What holds the touch glass to the face of our children's tablet? That is this part's job, together with keeping dust from the picture.

The glass is toughened, 215 × 140 mm, 65 g, shaped like a cat's head, and printed black behind except before the picture and the camera. It lies in a moulded seat whose outline is 0.7 mm larger all round, on a flat ledge. Measured from the display's centre, the ledge has:
- a picture window, 156 × 88 mm, centred 2.5 mm up;
- a camera hole, 4.4 mm across, 60 mm up;
- a cable slot, 12 × 3 mm, 16 mm to the side and 58 mm down. Dust can enter here and at the camera.

Between 23 and −20 °C the seat shrinks 0.38 mm a side more than the glass. The glass may stand up to 0.8 mm off the ledge. We need 30,000 a year.

Glass and seat slide 0.38 mm against each other in the cold, so the joint has to be soft. I use foam with adhesive on both faces, 0.5 mm thick. It shears by 0.38 / 0.5, about three quarters of its thickness, which the adhesive must stand at −20 °C. Thinner tape would be strained more.

A narrow frame round the rim would hold 65 g, but dust from the cable slot or camera hole could then creep under the glass to the picture. The tape therefore covers nearly the whole ledge as one sheet, with openings only for window, camera and cable.

Die cutting makes the outline and all openings in a flat sheet. The outer edge lies at least 1 mm inside the seat, so it stays at least 0.3 mm under the centred glass and out of sight. Its corners are rounded generously, to 20 mm. The window opening is 157 × 89 mm, half a millimetre back from the ledge's edge on each side.

CAD program (CadQuery, mm):

```python
"""Glass tape. Covers the whole ledge, so that no dust gets from the cable slot or the camera's hole to the window."""

import math
from itertools import accumulate
import cadquery as cq

SEAM = [(0, -87), (25, -85), (52, -78.5), (79, -63.5), (96.5, -45.5), (108, -22), (112, 3), (110, 22), (103, 42), (92, 58.5), (80, 66), (60, 69.8), (30, 72.6), (0, 73.5)]
GLASS = [(0, -73.7), (24, -72.5), (48, -68.4), (71, -59.7), (92, -43), (103.7, -22), (108.3, 3), (106.5, 22.5), (99, 41.5), (89, 55.7), (78.5, 62.3), (59, 64.8), (30, 66.9), (0, 67.6)]
TAPE_T, TAPE_IN, TAPE_R = 0.5, 1, 20
WINDOW_W = 156
WINDOW_H = 88
WINDOW_Y = 2.5  # the panel's 154.2 x 85.9 active area has a border of 4.5 above and 9.6 below
GASKET_IN = (WINDOW_W + 1, WINDOW_H + 1, 1)
STRAP_X = (-56, -14, 56)
CAMERA_Y = 60
CAMERA_HOLE = 4.4
TOUCH_Y, TOUCH_SLOT = -58, (12, 3)
MAIN_X = (STRAP_X[1] + STRAP_X[2]) / 2
FLEXES = {"display": (30, 41, 0, 90), "touch": (6, 5, -36, 0), "camera": (16, MAIN_X, 36, 180)}
TOUCH_X = MAIN_X - FLEXES["touch"][1]


def whole(half):
    return half + [(-x, y) for x, y in half[-2:0:-1]]


KNOTS = [0.0, *accumulate(math.dist(a, b) for a, b in zip(whole(SEAM), whole(SEAM)[1:] + SEAM[:1]))]


def loop(half):
    return cq.Edge.makeSpline([cq.Vector(x, y, 0) for x, y in whole(half)], periodic=True, parameters=KNOTS)


def inset(half, by):
    curve = loop(half)
    ways = [curve.tangentAt(knot, mode="parameter") for knot in KNOTS[:len(half)]]
    return [(x - by * way.y if x else 0, y + by * way.x) for (x, y), way in zip(half, ways)]


def tape_corners():
    return whole(inset(GLASS, TAPE_IN))


corners = tape_corners()
sheet = cq.Sketch().polygon(corners + corners[:1]).vertices().fillet(TAPE_R)

width, height, radius = GASKET_IN
window = (
    cq.Workplane("XY", origin=(0, WINDOW_Y, 0))
    .box(width, height, TAPE_T, centered=(True, True, False))
    .edges("|Z")
    .fillet(radius)
)

tape = (
    cq.Workplane("XY")
    .placeSketch(sheet)
    .extrude(TAPE_T)
    .cut(window)
    .faces(">Z")
    .workplane(origin=(0, CAMERA_Y, 0))
    .hole(CAMERA_HOLE)
    .faces(">Z")
    .workplane(origin=(TOUCH_X, TOUCH_Y, 0))
    .slot2D(*TOUCH_SLOT)
    .cutThruAll()
)

result = tape
```
